We need a fixed lining for the hole through the middle of a welding robot's base joint. The cables rise inside it, and the joint's grease must stay outside.

Heights are from the underside of the base's deck.
- Deck: iron, bore 55 H7 from 0 to 18 mm, with a 0.5 mm chamfer at its top. The part is held here and enters from above.
- Reducer's input sleeve: bore 58, turns round the part at up to 1,010 rpm.
- Lip seal for a 56 mm shaft, in the turret, at 149 to 157 mm. It turns at up to 28 rpm.
- Cable grommet on the turret: its underside is at 174 mm and turns too.
- Cables: five, within a 46 mm circle. They twist as the joint turns.

No load but the seal's drag. 400 a year.

The part stands still between a fast sleeve and a bundle of twisting cables, so it needs a round, smooth wall and little else. Drawn 6061 tube of 56 outside and 50 inside has that already, except under the seal: the die leaves fine lines along the tube, and grease would creep past the lip in them. From 145 to 161 mm the outside is therefore polished, round the tube and not along it, to Ra 0.2 to 0.8 µm. Only the press seat, the taper at the top and the chamfers are turned.

- **Outside 56:** it fits the seal and leaves 1 mm all round inside the sleeve. The lip moves at only 0.08 m/s (π × 0.056 m × 28/60), slow enough to try on bare aluminium; wear is to be tested.
- **Bore 50:** 2 mm clear round the cables.
- **Foot:** turned to 55.08 over 18 mm, for 0.08 mm of interference in the deck. The step up to 56 can't enter the bore, so it ends the press. It lands on the chamfer at the bore's top, which is as wide as the step, and so the tube stops 0.18 mm lower than drawn; that does no harm.
- **Length 172:** the tube passes the seal by 15 mm and ends 2 mm under the turning grommet.
- **Ends:** 0.5 mm chamfers inside and out at the foot, and one of 0.4 mm inside the top, to start the foot in its bore and spare the cables. The top's outside tapers from 56 to 52 over the last 5.5 mm (20° a side), and both corners of the taper are rounded to 0.3 mm. This is for the seal, which comes down over the top unseen with the turret: a 0.5 mm chamfer would narrow the rim only to 55, about the size of the free lip, which could then fold. At 52 the rim enters the lip with 1.5 mm to spare all round. The taper starts 9.5 mm above the seal and leaves 1 mm of wall at the rim, of which the inner chamfer takes 0.4.

CAD program (CadQuery, mm):

```python
"""J1 cable tube."""

import cadquery as cq

LEAD_IN = 0.5  # chamfer at every mouth and shaft end
PRESS = 0.08  # on the pressed foot's diameter, t6
DECK_UNDER, DECK_TOP = 90, 112
J1_TUBE_D, J1_TUBE_BORE, J1_TUBE_SEAT, J1_TUBE_TOP = 56, 50, 55, 262
J1_TUBE_TAPER = (52, 5.5, 0.3)  # leads the seal's lip over the top: diameter at the rim, length, radius of its corners
CARRIER_Z = DECK_TOP - 4

J1_TUBE_LONG, J1_TUBE_FOOT = J1_TUBE_TOP - DECK_UNDER, CARRIER_Z - DECK_UNDER

bore, foot = J1_TUBE_BORE / 2, (J1_TUBE_SEAT + PRESS) / 2
outer, rim = J1_TUBE_D / 2, J1_TUBE_TAPER[0] / 2
# the narrow shoulder and rim take smaller chamfers
shoulder_edge = min(LEAD_IN, 0.4 * (outer - foot))
rim_edge = min(LEAD_IN, 0.4 * (rim - bore))

J1_TUBE_SECTION = [
    (bore, LEAD_IN),
    (bore + LEAD_IN, 0),
    (foot - LEAD_IN, 0),
    (foot, LEAD_IN),
    (foot, J1_TUBE_FOOT),
    (outer - shoulder_edge, J1_TUBE_FOOT),
    (outer, J1_TUBE_FOOT + shoulder_edge),
    (outer, J1_TUBE_LONG - J1_TUBE_TAPER[1]),
    (rim, J1_TUBE_LONG),
    (bore + rim_edge, J1_TUBE_LONG),
    (bore, J1_TUBE_LONG - rim_edge),
]

tube = cq.Workplane("XZ").polyline(J1_TUBE_SECTION).close().revolve(360, (0, 0, 0), (0, 1, 0))

taper = tube.faces("%CONE").faces(cq.selectors.AreaNthSelector(-1))
tube = taper.edges("%CIRCLE").fillet(J1_TUBE_TAPER[2])

result = tube
```
